The front of a crawler's tilting camera: it holds the window and four lamp lenses. From the tilt axis, the drum's face is 26 mm ahead, ±28 wide and ±42.7 high, falling to ±38 at its sides, with a 44 x 66 opening, corners of 6 mm, an O-ring round it, and M2 threads at ±25.4 sideways, 0 and ±24 up. The window is 40 x 32 x 3 with 7 mm corners; the lenses are 10 x 3, at ±11, ±26. Each has a 1 mm O-ring round its edge. A screwed frame backs the window, with M2 screws at 0, ±20.5. The LED board lies 24.5 ahead, with M2 screws at ±3, -28.5 and 0, 28.5, and 2.8 mm reflectors before it. Fork arms stand at ±28.5, and the fork's throat at a radius of 51. Inside is gas at 1 bar, outside sewage and knocks. 150 a year.

Gas pushes outward, so every pane goes in from behind and rests on a lip; none hangs on glue. The window's lip is 1.5 mm wide and takes 0.1 MPa × 40 × 32 = 128 N. The lenses have 1 mm lips. Each pane is centred by a close pocket, and behind that the bore widens by 0.75 mm all round to squeeze the O-ring.

The part is milled from aluminium 6061. It reaches 40 mm ahead of the axis at the window, and slopes back above and below. Its farthest corner then swings at √(27.5² + 42²) = 50.2 mm, inside the throat's 51. At ±28 it clears the arms by 0.5 mm.

A 1.5 mm pilot centres it in the drum. The gas loads the six M2 screws with about 310 N in all, 52 N each. Their heads lie in slots open to the sides. The lenses sit at the bottom of 11 mm recesses, out of the way of knocks.

The model, in FreeCAD:

```python
"""Camera bezel."""

import math
import FreeCAD as App
import Part
from FreeCAD import Vector

SIDES = (-1, 1)  # left, right
PITCH = {2: 0.4, 2.5: 0.45, 3: 0.5, 4: 0.7, 5: 0.8, 6: 1, 8: 1.25}
TAP_DRILL = {2: 1.6, 2.5: 2.05, 3: 2.5, 4: 3.3, 5: 4.2, 6: 5, 8: 6.8}
CLEAR = {2: 2.4, 2.5: 2.9, 3: 3.4, 4: 4.5, 5: 5.5, 8: 9}
LEAD_IN = 0.4
PLAY = 0.1  # off the pilot's sides; added across the panes' pockets
REBATE_DEPTH = 0.75
PILOT_H = 1.5
PANE_T = 3
PANE_POCKET = 1.5
REFLECTOR_L = 3
DRUM_HALF = 28
DRUM_FRONT = -26
WINDOW_X = -40
DRUM_ROOM = (-22, 22, -33, 33, 6)
WINDOW, WINDOW_LIP, WINDOW_BEVEL = (-20, 20, -16, 16, 7), 1.5, 0.8
FRAME_SCREWS, FRAME_EAR, FRAME_EAR_T, FRAME_SUNK = [(0, s * 20.5) for s in SIDES], 6, 2.5, 0.5
LED_LENS_D, LED_APERTURE, LED_MOUTH, LED_LIP = 10, 8, 11, 1
CAMERA_LEDS = [(a * 11, b * 26) for a in SIDES for b in SIDES]
BEZEL_SCREWS, BEZEL_SEAT = [(s * 25.4, z) for s in SIDES for z in (-24, 0, 24)], -30
LED_BOARD_SCREWS = [(-3, -28.5), (3, -28.5), (0, 28.5)]


def outline(points):
    """A polygon in the YZ plane; the third number rounds that corner."""
    corners = []
    for i, (y, z, radius) in enumerate(points):
        corner = Vector(0, y, z)
        before = (Vector(0, *points[i - 1][:2]) - corner).normalize()
        after = (Vector(0, *points[(i + 1) % len(points)][:2]) - corner).normalize()
        half = before.getAngle(after) / 2
        setback = radius / math.tan(half)
        middle = corner + (before + after).normalize() * (radius / math.sin(half) - radius)
        corners.append((corner + before * setback, middle, corner + after * setback))
    edges = []
    for i, (start, middle, end) in enumerate(corners):
        edges.append(Part.LineSegment(corners[i - 1][2], start).toShape())
        edges.append(Part.Arc(start, middle, end).toShape())
    return Part.Wire(edges)


def across_u(half):
    return outline([*half, *[(-p[0], *p[1:]) for p in half[::-1]]])


def patch(u0, u1, v0, v1, radius, grow=0):
    u0, u1, v0, v1, radius = u0 - grow, u1 + grow, v0 - grow, v1 + grow, radius + grow
    return outline([(u0, v0, radius), (u1, v0, radius), (u1, v1, radius), (u0, v1, radius)])


def slot(a, b, width):
    a, b = Vector(0, *a), Vector(0, *b)
    along = (b - a).normalize() * (width / 2)
    side = Vector(0, -along.z, along.y)
    return Part.Wire([
        Part.LineSegment(a + side, b + side).toShape(),
        Part.Arc(b + side, b + along, b - side).toShape(),
        Part.LineSegment(b - side, a - side).toShape(),
        Part.Arc(a - side, a - along, a + side).toShape(),
    ])


def prism(wire, start, end):
    return Part.Face(wire.translated(Vector(start, 0, 0))).extrude(Vector(end - start, 0, 0))


def taper(wire, start, end_wire, end):
    return Part.makeLoft([wire.translated(Vector(start, 0, 0)), end_wire.translated(Vector(end, 0, 0))], True, True)


def sink(side, at, places, profile):
    """Round holes in the face that looks toward side ("+X" or "-X"); profile: (diameter, depth) from the mouth down."""
    way = -1 if side == "+X" else 1
    points = [(0, 0), *[(depth, d / 2) for d, depth in profile if d], (profile[-1][1], 0), (0, 0)]
    face = Part.Face(Part.makePolygon([Vector(at + way * depth, r, 0) for depth, r in points]))
    hole = face.revolve(Vector(0, 0, 0), Vector(1, 0, 0), 360)
    return [hole.translated(Vector(0, y, z)) for y, z in places]


def drill(side, at, places, d, depth):
    return sink(side, at, places, [(d, 0), (d, depth)])


def seat(side, at, places, d, depth):
    return sink(side, at, places, [(d + 2 * LEAD_IN, 0), (d, LEAD_IN), (d, depth)])


def tap(side, at, places, d, depth):
    core, end = TAP_DRILL[d], depth + 2 * PITCH[d]
    tip = end + core / 2 * math.tan(math.radians(20))
    return sink(side, at, places, [(d, 0), (d, depth), (core, depth), (core, end), (0, tip)])


def pane_bore(glass):
    return glass + 2 * REBATE_DEPTH


PANE_X, LED_MOUTH_X = WINDOW_X + WINDOW_LIP, DRUM_FRONT + PILOT_H - REFLECTOR_L - PANE_T - LED_LIP
FRAME_X = DRUM_FRONT + PILOT_H - FRAME_SUNK
FRAME_SEAT = FRAME_X - FRAME_EAR_T

back = DRUM_FRONT + PILOT_H
half = [(DRUM_FRONT, 42), (DRUM_FRONT - 1.5, 42), (WINDOW_X, 21)]
section = [Vector(x, -DRUM_HALF, z) for x, z in half + [(x, -z) for x, z in half[::-1]]]
bezel = Part.Face(Part.makePolygon(section + section[:1])).extrude(Vector(0, 2 * DRUM_HALF, 0))
front = across_u([(13, -42, 20), (DRUM_HALF, -37.5, 3), (DRUM_HALF, 37.5, 3), (13, 42, 20)])
bezel = bezel.common(prism(front, WINDOW_X, DRUM_FRONT))
bezel = bezel.fuse(prism(patch(*DRUM_ROOM, grow=-PLAY), DRUM_FRONT, back)).removeSplitter()

# The window's bevelled lip, its pocket, and the room for O-ring and frame with a lead-in
lip = patch(*WINDOW, grow=-WINDOW_LIP)
bezel = bezel.cut(prism(lip, WINDOW_X, PANE_X))
bezel = bezel.cut(taper(patch(*WINDOW, grow=WINDOW_BEVEL - WINDOW_LIP), WINDOW_X, lip, WINDOW_X + WINDOW_BEVEL))
bezel = bezel.cut(prism(patch(*WINDOW, grow=PLAY / 2), PANE_X, back))
rebate = patch(*WINDOW, grow=REBATE_DEPTH)
bezel = bezel.cut(prism(rebate, PANE_X + PANE_POCKET, back))
mouth = patch(*WINDOW, grow=REBATE_DEPTH + LEAD_IN)
bezel = bezel.cut(taper(mouth, FRAME_SEAT, rebate, FRAME_SEAT - LEAD_IN))
bezel = bezel.cut(prism(mouth, FRAME_SEAT, back))
bezel = bezel.cut(prism(slot(*FRAME_SCREWS, FRAME_EAR + 1.5), FRAME_SEAT, back))
bezel = bezel.cut(tap("+X", FRAME_SEAT, FRAME_SCREWS, 2, 4.2))

# From inside: room for the reflector and the O-ring, then the round pane's pocket
bezel = bezel.cut(seat("+X", back, CAMERA_LEDS, pane_bore(LED_LENS_D), REFLECTOR_L + PANE_T - PANE_POCKET))
bezel = bezel.cut(drill("+X", back, CAMERA_LEDS, LED_LENS_D + PLAY, REFLECTOR_L + PANE_T))
bezel = bezel.cut(sink("-X", WINDOW_X, CAMERA_LEDS, [
    (LED_MOUTH, 0),
    (LED_MOUTH, LED_MOUTH_X - WINDOW_X),
    (LED_APERTURE, LED_MOUTH_X - WINDOW_X),
    (LED_APERTURE, back - WINDOW_X),
]))
for y, z in BEZEL_SCREWS:
    bezel = bezel.cut(prism(slot((y, z), (2 * y, z), 4.3), WINDOW_X, BEZEL_SEAT))
bezel = bezel.cut(drill("-X", BEZEL_SEAT, BEZEL_SCREWS, CLEAR[2], DRUM_FRONT - BEZEL_SEAT))
bezel = bezel.cut(tap("+X", back, LED_BOARD_SCREWS, 2, 4.2))

result = bezel.removeSplitter()
Part.show(result)
```
